A metronome can ring a bell on every second or third beat, or stay silent. This wheel does the counting for those three settings by lifting and dropping the finger of a hammer.

- It turns 7.5 degrees a beat on a steel hexagon, 2.5 mm across flats, clamped between the hubs of two other wheels 7.5 mm apart.
- From its first face, the finger stands at 1.25 mm for silence, 3.75 mm for every 2nd beat and 6.25 mm for every 3rd. It slides sideways between them.
- The finger rests 11.4 mm from the axis and must be lifted 1.6 mm, then fall freely.
- Seen from its first face, the wheel turns clockwise. Angles run with the rotation, from a line through one corner of the hexagon. When the wheel halts after a beat, the finger stands at 128 degrees; it must have dropped 2.4 degrees earlier.
- The shaft has only about 2 N mm to drive everything, so the wheel should be light.
- 50,000 a year.

One turn is 360/7.5 = 48 beats. So the row for every 2nd beat has 24 teeth and that for every 3rd has 16, with a plain land of 11.4 mm radius beside them for silence. Each row is 2.5 mm wide.

The teeth are saw-shaped. A ramp of 8.5 degrees lifts the finger to 13 mm radius, a land of half a degree follows, and then a radial face lets it drop. In both rows one face stands at 130.4 degrees, 2.4 degrees past the finger at rest, so both settings strike at the same moment of the beat.

The wheel is moulded in acetal, which slides well under a dry finger. The two rows don't line up, so the mould parts between them, and each half forms its own teeth.

To save weight, both faces are hollowed, which leaves a 1.6 mm web at the parting, a 1.6 mm rim and a 6 mm hub. Hub and rim keep the full 7.5 mm. The hexagonal bore is 0.02 mm tight, so the phase can't drift.

The part in FreeCAD (millimetres):

```python
"""Inner count wheel."""

from math import cos, radians, sin, tan

import FreeCAD as App
import Part
from FreeCAD import Vector

DRAFT = 1
TILT = 10
ESCAPE_TEETH = 24
ESCAPE_AF = 2.5
BOSS_D = 6
STEP = 2.5
COUNT_ROOT = 11.4
COUNT_TIP = 13
WEB = 1.6
FINGER_AT, COUNT_LEAD, COUNT_LAND, COUNT_RAMP = 118, 2.4, 0.5, 8.5  # degrees; the finger stands at FINGER_AT + TILT from the hexagon's corner, and drops COUNT_LEAD before the wheel halts


def polar(r, angle):
    return Vector(r * cos(radians(angle)), r * sin(radians(angle)), 0)


def prism(points, height):
    face = Part.Face(Part.makePolygon(points + points[:1]))
    return face.extrude(Vector(0, 0, height))


WHEEL_AF = ESCAPE_AF - 0.02
rows = (0, 2, 3)

length, parting = STEP * len(rows), STEP * (len(rows) - 1)
wheel = Part.makeCylinder(COUNT_ROOT, length)

tooth = prism(
    [
        Vector(COUNT_ROOT - 0.5, 0, 0),
        Vector(COUNT_TIP, 0, 0),
        polar(COUNT_TIP, COUNT_LAND),
        polar(COUNT_ROOT - 0.05, COUNT_LAND + COUNT_RAMP),
    ],
    STEP,
)
teeth = []
for k, beats in enumerate(rows):
    if beats:
        count = 2 * ESCAPE_TEETH // beats
        for i in range(count):
            angle = FINGER_AT + COUNT_LEAD + TILT + i * 360 / count
            teeth.append(
                tooth.translated(Vector(0, 0, k * STEP)).rotated(Vector(0, 0, 0), Vector(0, 0, 1), angle)
            )
wheel = wheel.multiFuse(teeth)

for z, depth in ((0, parting - WEB / 2), (length, WEB / 2 - STEP)):
    lean = abs(depth) * tan(radians(DRAFT))
    base, axis = Vector(0, 0, z), Vector(0, 0, depth)
    rim = Part.makeCone(COUNT_ROOT - WEB, COUNT_ROOT - WEB - lean, abs(depth), base, axis)
    boss = Part.makeCone(BOSS_D / 2, BOSS_D / 2 + lean, abs(depth), base, axis)
    wheel = wheel.cut(rim.cut(boss))

bore = prism([polar(WHEEL_AF / 2 / cos(radians(30)), 60 * i) for i in range(6)], length)
result = wheel.cut(bore).removeSplitter()
Part.show(result)
```
